- Sits between the cutting motor's cup and the spinning blades of a robotic mower. It keeps feet and stones away from the blade tips from above and from the side, yet must let standing grass in at the front.
- Datum: the cup's flat underside on the spindle axis, heights downward, in mm.
- Cup: 39 radius, with three holes for 4.2 thread-forming screws on 33.4 radius, one of them straight ahead of the axis.
- A rubber bellows ends in a bead from 37 to 38.6 radius, hanging 2.5 below the cup. The guard must clamp it watertight.
- Motor screw heads reach 23.8 radius.
- Blade tips turn at 110 radius, with their undersides at 19. The highest parts of the blade disc come up to 8.5, at 85 radius.
- Front wheels sweep past at 122 radius.
- A low stump can press on the front edge with 74 N.
- Wet grass and sun; 20,000 a year.

One PP-GF30 moulding clamps the bellows and shields the blades. It doesn't soak up water from the grass, and it costs less than polyamide.

The middle is 4.4 thick, with a groove 2.1 deep that squeezes the bellows' bead by 0.4 when the three screws are tight. A centre hole of 26 radius clears the motor's screws.

From there a thin dish runs out over the disc, about 3.5 above its highest parts. The rim turns down at 116.6 radius and ends at 22, which is 3 below the blades. At blade height it stands 2.4 outside their tips.

A closed rim would press the grass down before the blades reach it. The front therefore has 21 slots, about 7 wide and 8 high, through which it stands up again. A narrow stump can put all its 74 N on the tip of a single tooth. In a rim 2.4 thick that would give about 95 MPa, near the limit of PP-GF30, and a broken tooth lays the blade tips open and can be thrown by them. The rim is therefore 4 thick, which brings the tooth down to about 34 MPa. It is as thick all round, since a step at each end of the comb would be a notch. The price is about 16 g of plastic, and the front wheels still pass 5 away.

The model, in CadQuery:

```python
"""Blade guard. Heights run up from the ground, with the cup's underside at 79 when the cut is highest; y points to the front."""

import cadquery as cq

WALL = 3.0
CORNER = WALL / 2
BIG_CLEAR = 4.6
CUT_HEIGHT = 60
CUP_Z = 79
GUARD_R, RIM_THICK = 116.6, 4.0  # so thick that a single tooth of the comb withstands a stump
GUARD_SCREW_R = 33.4
GUARD_HEM, COMB_SLOT, COMB_HIGH, COMB_PITCH, COMB_SLOTS = CUT_HEIGHT - 3, 7, 8, 6, 21  # the guard ends 3 below the blades; grass stands up through the comb at its front
GUARD_THICK = 4.4
BEAD_R = 37.8
BEAD_Z = 76.9

top = CUP_Z - 1
profile = [
    (26, CUP_Z),
    (BEAD_R - 1, CUP_Z),
    (BEAD_R - 0.95, BEAD_Z),
    (BEAD_R + 0.95, BEAD_Z),
    (BEAD_R + 1, top),
    (GUARD_R - 13.6, top - 2),
    (GUARD_R - 1, top - 7.7),
    (GUARD_R, GUARD_HEM),
    (GUARD_R - RIM_THICK, GUARD_HEM),
    (GUARD_R - RIM_THICK - 0.8, top - 8.6),
    (GUARD_R - 14.2, top - 4.5),
    (42, top - 2.6),
    (40.5, CUP_Z - GUARD_THICK),
    (26, CUP_Z - GUARD_THICK),
]
guard = (
    cq.Workplane("XZ")
    .polyline(profile)
    .close()
    .revolve(360, (0, 0, 0), (0, 1, 0))
    .edges("%CIRCLE")
    .filter(lambda e: abs(e.Center().z - (top - 8.6)) < 0.01)
    .fillet(2 * CORNER)
)
guard = (
    guard.faces(">Z")
    .workplane(origin=(0, 0, CUP_Z))
    .polarArray(GUARD_SCREW_R, 90, 360, 3)
    .hole(BIG_CLEAR)
)

slot = (
    cq.Workplane("XY", origin=(0, GUARD_R, GUARD_HEM - 1))
    .rect(COMB_SLOT + 1, 14 + 1)
    .workplane(offset=COMB_HIGH + 1)
    .rect(COMB_SLOT - 1, 14 - 1)
    .loft(ruled=True)
    .faces(">Z")
    .edges("|Y")
    .fillet(CORNER)
)
for k in range(COMB_SLOTS):
    guard = guard.cut(slot.rotate((0, 0, 0), (0, 0, 1), COMB_PITCH * (k - COMB_SLOTS // 2)))

result = guard
```
